The little finger of a child's prosthetic hand ends in a hard nylon core, too slippery to hold anything. Design its gripping skin.

From the joint's pin toward the tip, the core is 10.2 mm wide and 10.2 high at 9 mm, 8.8 wide and 8.6 high at 28 mm, and ends in a dome at 32.5 mm. A groove 2 mm wide and 0.4 deep runs round it from 24.5 mm. At the joint a barrel of 5.1 mm radius turns 75° about the pin. A steel web 5.9 mm wide lies along the finger's back, and a 0.8 mm cord passes 3.8 mm under the pin.

The skin has to stay on in use, but come off by hand, because the cord's clamp is beneath it. Expect grips of about 10 N, soap, sweat and sun. 200 a year.

Silicone grips well wet or dry and stands soap and sun, and its colour goes right through, so wear doesn't show. It is pressed in a split mould, a cheap tool for a part this small.

The cap is moulded 1.15 mm thick, and its inside is 0.25 mm a side smaller than the core. Stretched on, it hugs the nylon and can't creep round under a sideways grip. A bead 2 mm wide and 0.4 mm high drops into the core's groove and stops it from walking off the end. Fingers can still peel it away to reach the clamp.

At the joint it is cut back to 5.6 mm radius, half a millimetre off the turning barrel. A notch 6.4 mm wide on the back clears the steel web, and one of 2.6 mm underneath clears the cord, so rubber is never dragged into the hinge. The pad side is full and the tip is domed.

CAD program (build123d, mm):

```python
"""Little cap."""

import math
from functools import cache
from build123d import *

END_R = 5.1
JOINT_GAP = 0.5
FINGER_CAP = [(2.2, -6, 6, -5.6, 5.9, 2.5), (9, -6.4, 6.4, -6.4, 6.1, 2.5), (15, -6, 6, -6.2, 5.7, 2.4), (20.5, -5.7, 5.7, -5.7, 5.2, 2.3),
              (26, -5.9, 5.9, -7.4, 4.1, 2.3), (30, -5.7, 5.7, -8.3, 2.9, 2.2)]
LITTLE_CAP = [(2.2, -5.7, 5.7, -5.5, 5.8, 2.5), (9, -6, 6, -6.1, 5.9, 2.5), (15, -5.9, 5.9, -6, 5.5, 2.4), (19, -5.4, 5.4, -5.6, 5.1, 2.3),
              (24, -5.6, 5.6, -6.6, 4.4, 2.3), (28, -5.3, 5.3, -7, 3.4, 2.2)]
THUMB_CAP = [(2.6, -7.5, 7.5, -6.4, 7, 2.5), (9, -8, 8, -7, 7.2, 2.5), (15, -7.7, 7.7, -7.1, 6.9, 2.6), (20, -7.6, 7.6, -6.1, 6.7, 2.7),
             (24, -7.6, 7.6, -4.8, 6.5, 2.8), (28, -7.3, 7.3, -3.4, 6.2, 2.7)]
FINGER_DOME, THUMB_DOME, CAP_NOTCH = 6.5, 6, 6
CAP_WALL, CAP_STRETCH = 0.9, 0.25
CAP_BEAD = (24.5, 2, 0.4)  # place, width and height of the bead that holds a cap in its tip's groove
THUMB_R = 6
SLOT_WIDTH = 6.4
CORD_WAY = 1.8
TIP_LIP = 5.4
THUMB_LIP = 8.3
LEAD = 0.3  # how far the cord's notch reaches past the lip over which the cord leaves the core


def polar(radius, angle):
    return radius * math.cos(math.radians(angle)), radius * math.sin(math.radians(angle))


def even(rows, count):
    """Rows at even steps, on curves that pass through the given ones and never overshoot them."""
    steps = [math.hypot(b[0] - a[0], max(abs(v - u) for u, v in zip(a[1:5], b[1:5]))) for a, b in zip(rows, rows[1:])]
    rates = [[(v - u) / h for u, v in zip(a, b)] for a, b, h in zip(rows, rows[1:], steps)]
    slopes = [rates[0], *([2 * p * q / (p + q) if p * q > 0 else 0 for p, q in zip(a, b)] for a, b in zip(rates, rates[1:])), rates[-1]]
    out = []
    for i in range(count):
        s, k = i * sum(steps) / (count - 1), 0
        while k < len(steps) - 1 and s > steps[k]:
            s, k = s - steps[k], k + 1
        t, h = s / steps[k], steps[k]
        out.append([(1 + 2 * t) * (1 - t) ** 2 * a + t * (1 - t) ** 2 * h * p + t * t * (3 - 2 * t) * b + t * t * (t - 1) * h * q
                    for a, b, p, q in zip(rows[k], rows[k + 1], slopes[k], slopes[k + 1])])
    return out


def on_section(row, turn):
    """The point of a row's section at turn degrees from its bottom, toward +Y."""
    x, y0, y1, z0, z1, n = row[:6]
    mid = row[6] if len(row) > 6 else (z0 + z1) / 2
    up, side = polar(1, 180 - turn)
    r = (abs(side) ** n + abs(up) ** n) ** (-1 / n)
    return Vector(x, (y0 + y1) / 2 + (y1 - y0) / 2 * r * side, mid + (z1 - mid if up > 0 else mid - z0) * r * up)


def body(rows, sections=18, points=20, sculpt=lambda point, turn: point, seam=200):
    """A smooth solid along X through the rows; sculpt moves the points of its surface."""
    turns = [(seam + 360 * k / points) % 360 for k in range(points)]
    loops = [[sculpt(on_section(row, turn), turn) for turn in turns] for row in even(rows, sections)]
    return Solid.make_loft([Wire(Edge.make_spline(loop, periodic=True, parameters=list(range(points + 1)))) for loop in loops])


def inset(rows, wall):
    return [(r[0], r[1] + wall, r[2] - wall, r[3] + wall, r[4] - wall, *r[5:]) for r in rows]


def rounded(row, depth, taper=1, sink=0):
    """Rows that close an end over depth: a dome, or with less taper a barrel about Y."""
    x, y0, y1, z0, z1 = row[:5]
    y, z, out = (y0 + y1) / 2, (z0 + z1) / 2, []
    for angle in (25, 45, 65, 80):
        high, along = polar(1, angle)
        wide = 1 - taper * (1 - high)
        low = z - sink * along
        out.append((x + depth * along, y + (y0 - y) * wide, y + (y1 - y) * wide, low + (z0 - z) * high, low + (z1 - z) * high, *row[5:]))
    return out


def block(low, high, mode=Mode.ADD, frame=Location()):
    """A box between two corners, on the part being built."""
    add(frame * Solid.make_box(*(Vector(high) - Vector(low)), Plane(low)), mode=mode)


TIPS = {"finger": (FINGER_CAP, FINGER_DOME, 0.2, END_R, TIP_LIP), "little": (LITTLE_CAP, FINGER_DOME - 1, 0.2, END_R, TIP_LIP),
        "thumb": (THUMB_CAP, THUMB_DOME, -0.15, THUMB_R, THUMB_LIP)}


@cache
def tip_body(kind, wall):
    """A fingertip, wall under its skin."""
    rows, dome, sink = TIPS[kind][:3]
    rows = inset([(rows[0][0] - bool(wall), *rows[0][1:]), *rows[1:]], wall)
    return body(rows + rounded(rows[-1], dome - wall, sink=sink * (dome - wall)), 24, 16, seam=11)


@cache
def tip_core(kind, wall):
    """What lies under a cap, with the groove for its bead."""
    x, width, depth = CAP_BEAD
    with BuildPart() as groove:
        block((x, -12, -12), (x + width, 12, 12))
        add(tip_body(kind, wall + depth), mode=Mode.SUBTRACT)
    return tip_body(kind, wall) - groove.part


@cache
def tip_hollow(kind):
    """What a fingertip gives up to the link's barrel, to the clevis's web and to the cord."""
    barrel, nose = TIPS[kind][3:]
    r, half = barrel + JOINT_GAP, (SLOT_WIDTH if kind == "thumb" else CORD_WAY + 0.8) / 2
    x, z = polar(r, -10)
    with BuildPart() as hollow:
        with BuildSketch(Plane.XZ):
            Circle(r)
            Polygon((x, z), (0, 0), (0, -12), (x - (12 + z) * math.tan(math.radians(10)), -12), align=None)
        extrude(amount=12, both=True)
        block((0, -SLOT_WIDTH / 2, 0), (CAP_NOTCH, SLOT_WIDTH / 2, 12))
        block((0, -half, -12), (nose + LEAD, half, 0))
    return hollow.part


kind = "little"

with BuildPart() as cap:
    add(tip_body(kind, 0))
    add(tip_core(kind, CAP_WALL + CAP_STRETCH), mode=Mode.SUBTRACT)
    add(tip_hollow(kind), mode=Mode.SUBTRACT)

result = cap.part
```
